- Needed: the fixed iron pole of a 10 mm stroke solenoid, 100,000 a year. Datum: inner face of the frame's rear wall, on the coil axis; forward is positive.
- Frame wall: 1.5 thick, hole 5.1. The joint is permanent.
- Bobbin: its bore starts at 0.2, narrows from 6.29 to 6.2 by 5.5, then runs straight; the pole centres it.
- Plunger, closed: mouth at 6.2. Its hollow is 5.2 wide there, narrows at 18° included for 4.5, then runs 3.8 wide to a floor at 15.7. It may sit 0.125 off centre and must not touch the sides.
- A washer 0.2 thick lies between pole and floor.
- Rod: 1.8 in diameter, knurl up to 1.88, slides through and needs guiding. Its collar, 2.8 across with a 120° conical front, must stop with its rim at 5.0.
- Loads: 100 N forward through the collar; repeated landings on the front end.

One piece has to carry flux, guide the rod and stop it. Low-carbon C10C suits the flux and can be cold headed, which forms nose, spigot and pocket with little waste. Only the rod's bore is cut: drilled, then reamed to H9, 1.900 to 1.925, and true to the nose within 0.05. The plunger's 0.125 off centre rests on both.

The nose follows the plunger's hollow 0.3 mm inside it: a cone from 4.6 to 3.2, then a plain pilot, 9.5 long in all. With the plunger 0.125 off centre, 0.175 still remains.

The bore is 1.9, which passes the knurl and guides the rod over about 10 mm. Behind it, a 3.2 pocket takes the collar and ends in a matching 120° seat.

The body tapers from 6.19 to 6.1, with 0.1 of play in the bobbin. The 5 mm spigot is staked to a head of 5.9, 0.4 high. Under that head, 100 N makes 100/6.9 = 15 MPa.

The part in CadQuery (millimetres):

```python
"""Pole piece.

The solid's x runs forward from the datum, the inner face of the frame's rear wall.
SHOULDER_X, COLLAR_X and BOBBIN_X count from the outer face of that wall, SHEET further back.
"""

import math
import cadquery as cq

STROKE = 10
TRAVEL = STROKE + 0.3           # from stop to stop, so that the tolerances leave the whole stroke
SHEET = 1.5
SHOULDER_X = 7.5                # of the pole piece
NOSE_LENGTH = 9.5               # a cone, and a plain pilot in front of it
NOSE_TIP_D = 3.2
CONE_LENGTH = 4.5
CONE_ANGLE = 18                 # included, on nose and hollow
CONE_SLOPE = math.tan(math.radians(CONE_ANGLE / 2))
NOSE_ROOT_D = NOSE_TIP_D + 2 * CONE_LENGTH * CONE_SLOPE
PLUNGER_D = 6
LEAD_IN = 0.3
ROD_D = 1.8                     # for thrust only: 15 N sideways at its tip is its limit
COLLAR_D = 2.8                  # upset on the rod: the outward stop, steel on steel
COLLAR_X = -3.8                 # front of its rim, closed
STOP_ANGLE = 120                # included, on the collar and its seat in the pole piece
STOP_SLOPE = 1 / math.tan(math.radians(STOP_ANGLE / 2))
POLE_PLAY = 0.1                 # in the bobbin, which it centres
POLE_BODY = SHOULDER_X - SHEET  # from the inner face of the frame's rear wall to the shoulder
POLE_LENGTH = POLE_BODY + NOSE_LENGTH
POLE_BORE = ROD_D + 0.1         # guides the rod, which centres the plunger's hollow on the nose
POLE_POCKET_D = COLLAR_D + 0.4  # the collar travels in it
POLE_SEAT = COLLAR_X + TRAVEL - SHEET       # where the collar's rim lands
SPIGOT_D = 5
STAKE_D = 5.9
STAKE_HEIGHT = 0.4
BOBBIN_X = SHEET + 0.2          # end play, so that the end plate seats in its notches
BOBBIN_BORE = PLUNGER_D + 0.2   # the plunger's bearing: 20 long closed, 10 at rest
BEARING_START = SHOULDER_X - BOBBIN_X - 0.5     # straight from here to the front; behind it the seat of the pole piece has draft
DRAFT = 0.5
DRAFT_SLOPE = math.tan(math.radians(DRAFT))


def bore_radius(x):
    """Of the bobbin, x from its rear face."""
    return BOBBIN_BORE / 2 + max(BEARING_START - x, 0) * DRAFT_SLOPE


def spigot_length():
    """The spigot before staking: its proud end has the volume of the staked head."""
    return SHEET + STAKE_HEIGHT * (STAKE_D ** 2 - POLE_POCKET_D ** 2) / (SPIGOT_D ** 2 - POLE_POCKET_D ** 2)


def pole_outline(staked, bore):
    """(x, radius) from the seat of the rod's collar, out of the pocket and round to the tip of the nose."""
    if staked:
        end = -SHEET - STAKE_HEIGHT
        spigot = [(end, STAKE_D / 2 - STAKE_HEIGHT / 2), (end + STAKE_HEIGHT / 2, STAKE_D / 2), (-SHEET, STAKE_D / 2), (-SHEET, SPIGOT_D / 2)]
    else:
        end = -spigot_length()
        spigot = [(end, SPIGOT_D / 2 - LEAD_IN), (end + LEAD_IN, SPIGOT_D / 2)]
    seat = [(POLE_SEAT + (COLLAR_D - d) / 2 * STOP_SLOPE, d / 2) for d in (bore, POLE_POCKET_D)]
    mouth = [(end + LEAD_IN, POLE_POCKET_D / 2), (end, POLE_POCKET_D / 2 + LEAD_IN)]
    root, rim = (bore_radius(x) - POLE_PLAY / 2 for x in (0, POLE_BODY))
    body = [(0, SPIGOT_D / 2), (0, root), (POLE_BODY - LEAD_IN, rim), (POLE_BODY, rim - LEAD_IN / 3)]
    nose = [(POLE_BODY, NOSE_ROOT_D / 2), (POLE_BODY + CONE_LENGTH, NOSE_TIP_D / 2), (POLE_LENGTH, NOSE_TIP_D / 2), (POLE_LENGTH, bore / 2)]
    return [*seat, *mouth, *spigot, *body, *nose]


staked = True

# The fixed pole: a nose that enters the plunger, a bore for the rod, and a pocket whose floor stops the rod's collar
pole = (
    cq.Workplane("XY")
    .polyline(pole_outline(staked, POLE_BORE))
    .close()
    .revolve(360, (0, 0, 0), (1, 0, 0))
)

result = pole
```
